Design the plate that ties a lift cylinder's rod end to the curved steel hood of a dredging cutter; the plates work in pairs, 30 mm apart, on a 20 mm pin. The hood is 4 mm thick with an outer radius of 122 mm, and the pin runs parallel to its axis at 242 mm from it. The cylinder pulls each plate with up to 7.9 kN, leaning 41 to 44 degrees rearward from the line through hood axis and pin. Annual need: 240. The place is wet, abrasive and open to hands.

The pin stands 120 mm off the hood and the pull leans well over, so this is a short cantilever that must spread its root on a thin skin. I cut it from 10 mm S355 plate by laser.

The root follows the hood's 122 mm radius over 46 degrees, which is a chord of 95 mm, centred almost exactly under the pin. Across the plate the pull is 7.9 x sin 43 = 5.4 kN, on a lever of 130 mm to that chord. With the direct pull this gives about 52 MPa. A narrower foot would raise that and load less of the hood's skin.

From the root both edges run straight to a 25 mm radius round the pin, so the plate tapers as the bending falls off. The blank is tumbled. After welding, the 20 mm hole is reamed in line with its mate's.

The model, in build123d:

```python
"""Hood lug."""

from math import acos, atan2, cos, degrees, hypot, radians, sin
from build123d import *

PIN_D = 20
CHEEK_T = 10
CHEEK_R = 25
AUGER, HEAD_TILT = (-628, 101), 8
HOOD_R = 122
HOOD_CENTRE = 30
FRONT_PIN = (-490, 322)


def polar(radius, angle, centre=(0, 0)):
    return centre[0] + radius * cos(radians(angle)), centre[1] + radius * sin(radians(angle))


def ease(corners):
    """Rounds (x, y, r) and chamfers (x, y, -c) the corners of the open sketch."""
    for x, y, size in (c for c in corners if len(c) == 3):
        corner = vertices().sort_by_distance((x, y, 0))[0]
        fillet(corner, size) if size > 0 else chamfer(corner, -size)


def ear(radius, *corners):
    """An outline that leaves a circle round the origin, runs anticlockwise through the corners and returns."""
    leave, meet = (degrees(atan2(y, x) + way * acos(radius / hypot(x, y))) for (x, y, *_), way in ((corners[0], -1), (corners[-1], 1)))
    with BuildSketch() as sketch:
        with BuildLine():
            Polyline(polar(radius, leave), *[c[:2] for c in corners], polar(radius, meet))
            CenterArc((0, 0), radius, meet, (leave - meet) % 360)
        make_face()
        ease(corners)
    return sketch.sketch


def holes(d, *centres):
    """Round holes in the open sketch."""
    with Locations(*centres):
        Circle(d / 2, mode=Mode.SUBTRACT)


HOOD_AXIS = polar(HOOD_CENTRE, HEAD_TILT, AUGER)


def from_point(origin, *points):
    return [(y - origin[0], z - origin[1], *more) for y, z, *more in points]


toe, heel = polar(HOOD_R, 87, HOOD_AXIS), polar(HOOD_R, 41, HOOD_AXIS)
with BuildPart() as part:
    with BuildSketch():
        add(ear(CHEEK_R, *from_point(FRONT_PIN, toe, HOOD_AXIS, heel)))
        holes(2 * HOOD_R, *from_point(FRONT_PIN, HOOD_AXIS))
        holes(PIN_D, (0, 0))
    extrude(amount=CHEEK_T)

result = part.part
```
